- Closes the encoder chamber at the back of a servo motor, and comes off when the encoder is changed.
- Datum: the chamber's rim, a flat face 139 mm square. Its corners are hollowed to ±44.5 mm, with arcs of 14.5 mm; the left and right sides bulge slightly.
- The chamber's side walls stand 66.5 mm from the axis at the rim and follow the hollow corners.
- Four M4 pan-head screws at ±40.5 / ±65.5 mm go into the rim.
- A 2 mm silicone sponge gasket lies between; it seals when squeezed by about a third.
- Nothing inside rises above the rim. Outside, 10 mm are free.
- Splashes and paper dust; the motor is IP54. 10,000 a year.

A soft sponge can't set its own thickness under four screws, so the cover must stop on metal. Four corner pads reach 1.35 mm below its edge and bear on the rim. The 2 mm gasket is then squeezed by 0.65 mm, about a third, however hard the screws are driven.

Two lips, 1.8 mm thick, drop into the chamber with 0.4 mm of play at the rim. They run along the side walls and round the hollow corners, so they place the cover both ways and keep the gasket from sliding inward.

I die-cast it in A380: pads, lips and screw holes all come out of the die and need no machining. The middle is hollowed to a 3 mm wall, and the outside stands 6 mm above the rim. Sides and lips have 3° to 5° of draft. The holes taper from 4.9 mm and still pass an M4 screw at the top.

The part in CadQuery (millimetres):

```python
"""Cover.

z = 0 is the cover's edge, 1.35 mm above the chamber's rim; z points away from the motor.
LENGTH, SEAM, REAR_END, COVER_Z and the z of rim_section count from the motor's front flange face.
"""

from math import asin, cos, radians, sin, tan
import cadquery as cq

FLANGE = 140
HALF = FLANGE / 2
LENGTH, SEAM, REAR_END = 187, 120, 181
NOTCH, NOTCH_R, EDGE_R = 45, 14, 3  # hollow corners, which leave room for the motor's flange bolts
SIDE_FLAT, SIDE_DROP = 15, 3.5  # crowned sides
DRAFT = 0.5  # the motor's outside narrows toward the seam between its two housings
CAST_R = 0.6
WALL = 3.5
COVER_SCREWS = (81, 131)
COVER_PAD = 7
COVER_T = 3
LIP_PLAY, LIP_T, LIP_H, LIP_SPAN, COVER_HOLLOW = 0.3, 1.8, 3.5, 112, 126
FOAM_GAP = 1.35
COVER_Z = REAR_END + FOAM_GAP


def body_section(inset=0):
    half, notch = HALF - inset, NOTCH - inset
    rise = notch - SIDE_FLAT
    drop = SIDE_DROP * (rise / (NOTCH - SIDE_FLAT)) ** 2
    brow = half - drop
    # the crown's arc leaves the flat tangentially; (mx, my) is its middle
    crown_r = (drop**2 + rise**2) / (2 * drop)
    turn = asin(rise / crown_r) / 2
    mx, my = half - crown_r * (1 - cos(turn)), SIDE_FLAT + crown_r * sin(turn)
    outline = (
        cq.Workplane("XY")
        .moveTo(half, -SIDE_FLAT)
        .lineTo(half, SIDE_FLAT)
        .threePointArc((mx, my), (brow, notch))
        .lineTo(notch, notch)
        .lineTo(notch, half)
        .lineTo(-notch, half)
        .lineTo(-notch, notch)
        .lineTo(-brow, notch)
        .threePointArc((-mx, my), (-half, SIDE_FLAT))
        .lineTo(-half, -SIDE_FLAT)
        .threePointArc((-mx, -my), (-brow, -notch))
        .lineTo(-notch, -notch)
        .lineTo(-notch, -half)
        .lineTo(notch, -half)
        .lineTo(notch, -notch)
        .lineTo(brow, -notch)
        .threePointArc((mx, -my), (half, -SIDE_FLAT))
        .close()
    )
    face = cq.Face.makeFromWires(outline.val())
    outer = [v for v in face.Vertices() if abs(v.X) + abs(v.Y) > half + notch - 2 * SIDE_DROP]
    face = face.fillet2D(EDGE_R, outer)
    hollow = [v for v in face.Vertices() if abs(abs(v.X) - abs(v.Y)) < 0.01]
    face = face.fillet2D(NOTCH_R + inset, hollow)
    return cq.Workplane(obj=face.outerWire()).toPending()


def rim_section(z):
    """The body's outline at z."""
    return body_section().offset2D((abs(z - SEAM) - SEAM) * tan(radians(DRAFT)))


# The four corners at which the cover bears on the rim.
pads = (
    rim_section(REAR_END)
    .offset2D(-0.1)
    .extrude(FOAM_GAP, taper=5)
    .intersect(
        cq.Workplane("XY")
        .rarray(2 * NOTCH - 1, FLANGE - 1, 2, 2)
        .circle(COVER_PAD)
        .extrude(FOAM_GAP, taper=5)
    )
)

# they locate the gasket, and the cover in the chamber
lips = (
    body_section(WALL + LIP_PLAY)
    .extrude(LIP_H, taper=5)
    .cut(body_section(WALL + LIP_PLAY + LIP_T).extrude(LIP_H, taper=-5))
    .intersect(cq.Workplane("XY").rect(FLANGE, LIP_SPAN).extrude(LIP_H, taper=5))
)

hollow = (
    cq.Workplane("XY")
    .circle(COVER_HOLLOW / 2)
    .extrude(LENGTH - COVER_Z - COVER_T, taper=7)
    .faces(">Z")
    .edges()
    .fillet(CAST_R)
)

screws = (
    cq.Workplane("XY", origin=(0, 0, -FOAM_GAP))
    .rarray(*COVER_SCREWS, 2, 2)
    .circle(4.9 / 2)
    .extrude(LENGTH - COVER_Z + FOAM_GAP, taper=2)
)

result = (
    rim_section(REAR_END)
    .extrude(LENGTH - COVER_Z, taper=3)
    .faces(">Z")
    .edges()
    .fillet(1)
    .cut(hollow)
    .union(pads.mirror("XY"))
    .union(lips.mirror("XY"))
    .cut(screws)
)
```
